- Datum: middle of the hinge axis, which runs across a toy-sized helmet's face opening; forward is away from the face.
- This is the helmet's see-through visor, moved by hand. Raised, it points 13.5° above level; it swings down 70°.
- Jambs 34.2 apart, each with a 2.15 mm through hole on the axis.
- With the visor raised, a level groove 0.2 deep lies in each jamb 1.2 above the axis, from 0.9 forward.
- Stop lugs on the jambs, from 15.8 out to the jamb: they meet the lowered visor 2.2 to 6.1 from the axis, 1.2 to 0.9 below its centre line.
- The helmet's forehead bulges to 9.1 ahead of the axis at its brow, 4.4 up, at about 24.5 radius; 10 up it has fallen back to 7.8 ahead.
- The robot's body reaches 15.8 sideways, 0.9 behind the axis.
- Lowered, it stands before a picture 21.7 x 10.9, centred 8 below the axis.
- Reach at most 25 forward. It must stay up at 5 g. -20 to 70 °C; 50,000 a year.

It has to be clear and to flex on its way into the helmet, so it is one PC injection moulding with its hinge pins built in. The mould parts through the pins' axis, which frees them without slides.

The screen is a slice of a dome, 1.4 mm thick and 33.8 mm wide, reaching 19.1 mm from the axis. Lowered to 56.5° below level, its edge is 19.1 x sin 56.5° = 16 mm below the axis, past the picture's lower edge at 13.5 mm. The rear edge follows the forehead at a 25.3 mm radius; lowered, it leaves up to 1 mm of the picture's top uncovered.

Pins of 2 mm diameter and 2 mm length fit the holes with 0.075 mm a side. The cheeks are moulded 34.8 mm apart, so the jambs squeeze them and give friction. A 0.2 mm rib on each cheek drops into the groove and holds the visor up.

The arms are hollowed beside the body. That clears it, yet leaves less than 1 mm, so the pins cannot slip out.

The part in CadQuery (millimetres):

```python
"""Visor. The origin is the middle of the hinge axis and -y is forward; the lower edge is drawn level, 13.5 degrees below its raised position."""

import math
import cadquery as cq

CHAMFER = 0.4  # depth to which the detent's rib is rooted in the arm
SMALL_CHAMFER = 0.3  # on the pins' ends
OPENING_W = 34.2
PIVOT_D = 2
PIVOT_L = 2
VISOR_TILT = 13.5
VISOR_ROWS = [(-0.5, 16.9, 19.1, 3), (2.5, 16.6, 18.2, 2.9), (5, 15.6, 16.1, 2.7), (7.5, 13.4, 12.9, 2.5), (10, 9.5, 8.6, 2.3)]  # height, half width, length, fullness
VISOR_T, VISOR_EDGE_R = 1.4, 0.5
VISOR_BACK_U, VISOR_BACK_R = 10.1, 25.3  # the rear edge follows the forehead
ARM_X, ARM_T, ARM_L, ARM_ROOT_R, ARM_TIP_R, ARM_BLEND = 15.4, 1.7, 7, 1.35, 0.8, 0.8
EYE_R, EYE_CONE, ARM_RAMP = 1.4, 0.8, (1.3, 1.6)  # eye and arm are cut back beside the robot's body, which then keeps the pins in their holes
VISOR_PRELOAD = 0.3  # drawn as moulded: each cheek is sprung in by this much against its jamb
PIN_X = OPENING_W / 2 + VISOR_PRELOAD
DETENT_H, DETENT_CREST, DETENT_Z, DETENT_US = 0.2, 0.2, 1.2, (1, 2.3)  # a rib on each arm lies in a groove above the hole while the visor is up


def squircle(a, b, fullness, z):
    """A rounded square with bowed sides, of half sizes a and b."""
    turns = [math.radians(t) for t in range(0, 360, 10)]
    reach = [(abs(math.cos(t)) ** fullness + abs(math.sin(t)) ** fullness) ** (-1 / fullness) for t in turns]
    points = [cq.Vector(-a * r * math.sin(t), b * r * math.cos(t), z) for r, t in zip(reach, turns)]
    edge = cq.Edge.makeSpline(points, periodic=True, parameters=list(range(len(points) + 1)))
    return cq.Wire.assembleEdges([edge])


def detent(x, us, foot):
    """A rib with flanks of 45 degrees on the face at x, above the visor's axis and between two distances ahead of it."""
    root = DETENT_CREST / 2 + DETENT_H
    half = [(x - foot, root), (x, root), (x + DETENT_H, DETENT_CREST / 2)]
    points = [(u, DETENT_Z - v) for u, v in half] + [(u, DETENT_Z + v) for u, v in reversed(half)]
    return cq.Workplane("XZ", origin=(0, -us[0], 0)).polyline(points).close().extrude(us[1] - us[0])


def visor_dome(wall=0):
    """The dome that the visor is a slice of; with a wall, the room under it."""
    sections = []
    for k, (z, a, b, fullness) in enumerate(VISOR_ROWS):
        low, high = VISOR_ROWS[max(k - 1, 0)], VISOR_ROWS[min(k + 1, len(VISOR_ROWS) - 1)]
        thick_a, thick_b = (wall * math.hypot(1, (high[i] - low[i]) / (high[0] - low[0])) for i in (1, 2))
        below = 0.3 if wall and k == 0 else 0
        sections.append(squircle(a - thick_a, b - thick_b, fullness, z - below))
    return cq.Workplane(obj=cq.Solid.makeLoft(sections))


def forehead():
    """What the helmet takes out of the visor's dome; its rounded foot blends the rear edge into the arms."""
    back = (
        cq.Workplane("XY", origin=(0, VISOR_BACK_R - VISOR_BACK_U, ARM_ROOT_R - 0.05))
        .circle(VISOR_BACK_R)
        .extrude(15)
        .faces("<Z")
        .edges()
        .fillet(ARM_BLEND)
    )
    room = cq.Workplane("XY", origin=(0, -ARM_RAMP[1] - 0.5, 0)).box(
        2 * VISOR_BACK_R, VISOR_BACK_R, 2 * ARM_L, centered=(True, False, True)
    )
    return back.union(room)


def visor_arms():
    outer, (ramp_x, ramp_u) = ARM_X + ARM_T, ARM_RAMP
    arm = (
        cq.Workplane("YZ", origin=(ARM_X, 0, 0))
        .moveTo(-ARM_L, -ARM_TIP_R)
        .lineTo(0, -ARM_ROOT_R)
        .lineTo(0, ARM_ROOT_R)
        .lineTo(-ARM_L + ARM_TIP_R, ARM_ROOT_R)
        .spline([(-ARM_L - ARM_TIP_R, 0)], tangents=[(-1, 0), (0, -1)], includeCurrent=True)
        .radiusArc((-ARM_L, -ARM_TIP_R), -ARM_TIP_R)
        .close()
        .extrude(ARM_T)
    )
    ramp = (
        cq.Workplane("XY")
        .polyline([(ARM_X, 0), (ARM_X, -ramp_u), (ARM_X + ramp_x, 0)])
        .close()
        .extrude(EYE_R, both=True)
    )
    # eye, cheek and pin
    r, end = PIVOT_D / 2, PIN_X + PIVOT_L
    eye = (
        cq.Workplane("XY")
        .polyline([
            (outer - EYE_CONE, 0), (end, 0), (end, r - SMALL_CHAMFER), (end - SMALL_CHAMFER, r),
            (PIN_X, r), (PIN_X, EYE_R), (outer, EYE_R), (outer - EYE_CONE, EYE_R - EYE_CONE),
        ])
        .close()
        .revolve(360, (0, 0, 0), (1, 0, 0))
    )
    rib = detent(PIN_X, DETENT_US, PIN_X - outer + CHAMFER).rotate((0, 0, 0), (1, 0, 0), VISOR_TILT)
    return arm.cut(ramp).union(eye).union(rib).mirror("YZ", union=True)


result = (
    visor_dome()
    .cut(visor_dome(VISOR_T))
    .faces("<Z")
    .edges()
    .fillet(VISOR_EDGE_R)
    .cut(forehead())
    .union(visor_arms())
)
```
